This single-use tube holds 5 mL of toluene cocktail plus 1 mL of air, lets light flashes out through its wall, passes 16.5 mm holes, stands on a bench and stays 11 mm clear inside; 5 million are needed a year. Measured down from its rim, on which a cap's stop ring of 13.65 mm mean diameter lands, the cap brings a 12.97 mm sealing bead at 1.9 mm, three 20° long lugs at 120° with tips on 14.2 mm and their tops at 8.35 mm, and a skirt edge, 15 mm inside and 16.4 mm outside, at 10 mm. The lugs follow a right-hand lead of 11.25 mm, with 45° tops and undersides at 20° to the axis, and must lock after a straight push at any angle with under 1.2 mm of lift left, hold 7.7 N, and release within a third of a turn.

Natural HDPE lets light out and takes up toluene only slowly, so I choose it, injection moulded with no parting line on the tube. The outside tapers from 16 to 15 mm. The bore is 12.75 mm below a flared mouth, which squeezes the bead by 0.24 mm, and narrows with 0.5° of draft to 11.8 mm at the floor.

The neck is 14.15 mm across and carries nine starts, 0.25 mm deep, with the lugs' own slopes. Nine is a multiple of the three lugs and gives a 1.25 mm pitch, so some start always lies within about 1.03 mm above each lug: the pitch less the 0.225 mm that the 45° slopes take up where lug and start overlap. Twelve teeth wouldn't fit side by side. The starts fade out 6.2 mm below the rim, which frees the lugs after about 80°. A collar, 14.8 mm at its foot and sloped at 20°, leads in the skirt while the lugs bend it.

The base is recessed 0.2 mm round the gate mark so that the tube stands flat, and the floor thickens from 1 to 1.5 mm there to freeze late.

CAD program (CadQuery, mm):

```python
"""Body. Z runs up from the base, so the brief's datum, the rim, is at Z = BODY_H."""

from math import copysign, radians, tan
import cadquery as cq

DRAFT = 0.5
TUBE_R, BASE_R = 8, 7.5
BODY_H = 56.2  # the rim is under the cap
STEP_Z = 46
BASE_FILLET = 0.5
BORE_R = 12.75 / 2
MOUTH_W, MOUTH_H = 0.2, 0.7  # lead-in
FLOOR, FLOOR_FILLET = 1, 0.6
RECESS_R, RECESS_H = 2, 0.2  # round the gate mark
WELL_R, WELL_H = 3, 0.7  # thickens the floor over the gate, so that it freezes late
NECK_R = BORE_R + 0.7
COLLAR_R, COLLAR_H = 7.4, 0.5  # at its foot; it slopes like the ramps, to lead in the skirt while the lugs bend it
STARTS, PITCH = 9, 1.25
LEAD = STARTS * PITCH
CREST_R, LAND = NECK_R + 0.25, 0.1
RAMP, FLANK = 20, 45  # degrees off the axis: the side that snaps over and jacks, and the side that holds yet strips
THREAD_TOP = 50  # the starts run out here, within a quarter turn of the seated lugs
SINK = 0.02  # of each tooth's root into its wall
CAP_H = 11
ROOF = 0.8
RING_H = 0.2
LUG_R, LUG_Z = NECK_R + 0.025, 1.65  # the top of the tip, at its middle
HEIGHT = BODY_H + RING_H + ROOF
CAP_Z = HEIGHT - CAP_H


def lean(height, angle=DRAFT):
    return height * tan(radians(angle))


def thread(root_r, tip_r, z, arc):
    """A length of one start, centred on +X, where its holding flank meets its tip at height z."""
    depth = tip_r - root_r  # positive on the neck; a cap's lug, drawn the same way, has it negative, which turns the tooth over
    land = copysign(LAND, depth)
    rise = LEAD * arc / 360
    rib = (
        cq.Workplane("XZ")
        .polyline([(root_r, -lean(depth, 90 - FLANK)), (tip_r, 0), (tip_r, land), (root_r, land + lean(depth, 90 - RAMP))])
        .close()
        .sweep(cq.Wire.makeHelix(LEAD, rise, tip_r), isFrenet=True)
    )
    return rib.rotate((0, 0, 0), (0, 0, 1), -arc / 2).translate((0, 0, z - rise / 2))


crest_z = CAP_Z + LUG_Z + lean(CREST_R - LUG_R, 90 - FLANK)  # it bears on a lug when the ring is on the rim
# It rises out of the collar, and fades into the neck at the ramps' slope
fade = cq.Solid.makeCone(
    NECK_R + lean(THREAD_TOP - STEP_Z, RAMP), NECK_R - lean(BODY_H - THREAD_TOP, RAMP), BODY_H - STEP_Z,
    pnt=cq.Vector(0, 0, STEP_Z),
)
start = thread(NECK_R - SINK, CREST_R, crest_z, 180).intersect(cq.Workplane(obj=fade))
starts = cq.Workplane("XY").polarArray(0, 0, 360, STARTS).eachpoint(lambda loc: start.val().moved(loc))

# Tube, collar and neck
body = (
    cq.Workplane("XZ")
    .polyline([(0, 0), (BASE_R, 0), (TUBE_R, STEP_Z), (COLLAR_R, STEP_Z), (COLLAR_R - lean(COLLAR_H, RAMP), STEP_Z + COLLAR_H),
               (NECK_R, STEP_Z + COLLAR_H), (NECK_R, BODY_H), (0, BODY_H)])
    .close()
    .revolve(360, (0, 0), (0, 1))
    .faces("<Z").edges().fillet(BASE_FILLET)
    .union(starts)
)

# Bore and gate recess
inside = (
    cq.Workplane("XZ")
    .polyline([(0, FLOOR + WELL_H), (WELL_R / 2, FLOOR + WELL_H), (WELL_R, FLOOR), (BORE_R - lean(BODY_H - MOUTH_H - FLOOR), FLOOR),
               (BORE_R, BODY_H - MOUTH_H), (BORE_R + MOUTH_W, BODY_H), (0, BODY_H)])
    .close()
    .revolve(360, (0, 0), (0, 1))
    .faces("<Z").edges().fillet(FLOOR_FILLET)
)
recess = cq.Workplane(obj=cq.Solid.makeCone(RECESS_R, RECESS_R - RECESS_H, RECESS_H))

result = body.cut(inside).cut(recess)
```
